- Joins the socket of an above-knee prosthesis to the knee's head, and ends the knee's bend.
- Datum: centre of the plate on the head's flat top; y rearward, z up.
- Socket adapter: flat, on z 7.5, four M6 screws on a 36 mm square; reaches back to y 26.5 at most.
- Head: locating bore 22 mm, 3.5 mm deep, at the centre; M5 threads at x ±14.5, y -7 and x ±7, y 23.
- At full bend two posts, x 9 to 14.5 on each side, meet the rear edge on a plane through y 26.5, z 7.5 that falls 38° to the rear.
- Post load 6.5 kN each when kneeling, three times that once in test. Proof load from the socket: 2,240 N.
- Overall width 80 mm at most.
- Sweat; 400 a year.

The adapter's screws sit 25.5 mm from the centre and the posts land still further back, within a limit of 80 mm. A disc of 72 mm holds both. It is turned from 7075-T6, because kneeling puts 6.5 kN on about 35 mm² at each post, some 185 MPa. In the test it is three times as much, some 560 MPa. That is past the alloy's yield of about 500 MPa, so the posts may dent the landings, and a plate that has been through the test must not go to a wearer. Black anodising protects the alloy from sweat.

The two landings are milled into the rear edge at the posts' 38°, each 8 mm wide, so the posts meet them flat. That slope pushes the plate forward with 13 × sin 38° = 8 kN. A spigot of 21.96 mm, 3 mm high, takes this thrust in the head's bore, so the screws don't carry it alone.

Four countersunk M5 screws hold the plate down. Their heads lie 1.5 mm below the face, so the rear pair stays under the landings. A 17 mm hole through the middle saves about 7 g.

The model, in build123d:

```python
"""Top plate."""

from build123d import *

FLEXION = 142  # of the head against the shin
WIDTH = 44  # of the head
FORK = 18  # between the two posts
LEAD_IN = 0.4
CLEARANCE = {3: 3.4, 5: 5.5, 6: 6.6}
SUNK_HEAD = {3: 6.72, 5: 11.2}  # ISO 10642
PLATE_D, PLATE_THICK, PLATE_Y, PLATE_Z, PLATE_EDGE_R = 72, 7.5, -12.5, 162.5, 1.2
ADAPTER_SQUARE, ADAPTER_SCREW = 36, 6  # standard four-hole socket adapter, whose screws may enter 7 at most
SPIGOT_D = 22
SPIGOT_HEIGHT = 3
SPIGOT_PLAY = 0.04
PLATE_BORE = 17
PLATE_SCREW = 5
PLATE_SCREW_PAIRS = ((14.5, -19.5), (7, 10.5))
SCREW_SUNK, SCREW_SEAT_D = 1.5, 12  # deep enough for the rear heads to lie below the landings
LANDING_FROM, LANDING_WIDTH, LANDING_CLEAR = 14, 8, 0.5
PLATE_SCREWS = [(side * x, y) for x, y in PLATE_SCREW_PAIRS for side in (-1, 1)]
LANDING_EDGE, LANDING_OUT = Vector(LANDING_FROM, PLATE_Z + PLATE_THICK), Vector(0, -1).rotate(Axis.Z, FLEXION)
LANDING_X = FORK / 2 - LANDING_CLEAR + LANDING_WIDTH / 2
ON_BASE = (Align.CENTER, Align.CENTER, Align.MIN)
UNDER_TOP = (Align.CENTER, Align.CENTER, Align.MAX)


def in_middle(point, way):
    """A place in the middle plane, with z pointing along way."""
    return Plane((0, point.X, point.Y), x_dir=(1, 0, 0), z_dir=(0, way.X, way.Y)).location


def rims(part, *heights):
    """The largest circular edge at each height."""
    circles = part.edges().filter_by(GeomType.CIRCLE)
    return [circles.filter_by_position(Axis.Z, z - 1e-3, z + 1e-3).sort_by(SortBy.RADIUS)[-1] for z in heights]


spigot = SPIGOT_D - SPIGOT_PLAY
with BuildPart() as plate:
    Cylinder(PLATE_D / 2, PLATE_THICK, align=ON_BASE)
    Cylinder(spigot / 2, SPIGOT_HEIGHT, align=UNDER_TOP)
    fillet(rims(plate, PLATE_THICK), PLATE_EDGE_R)
    chamfer(rims(plate, 0, -SPIGOT_HEIGHT), LEAD_IN)
    with Locations((0, 0, PLATE_THICK)):
        CounterSinkHole(PLATE_BORE / 2, PLATE_BORE / 2 + LEAD_IN, counter_sink_angle=90)
        with GridLocations(ADAPTER_SQUARE, ADAPTER_SQUARE, 2, 2):
            Hole(ADAPTER_SCREW / 2)
        with Locations(*[(x, y - PLATE_Y, (SCREW_SEAT_D - SUNK_HEAD[PLATE_SCREW]) / 2 - SCREW_SUNK) for x, y in PLATE_SCREWS]):
            CounterSinkHole(CLEARANCE[PLATE_SCREW] / 2, SCREW_SEAT_D / 2, counter_sink_angle=90)
    # Landings for the two posts
    with Locations(in_middle(LANDING_EDGE - Vector(PLATE_Y, PLATE_Z), LANDING_OUT)):
        with GridLocations(2 * LANDING_X, 0, 2, 1):
            Box(LANDING_WIDTH, WIDTH, WIDTH, align=ON_BASE, mode=Mode.SUBTRACT)

result = plate.part
```
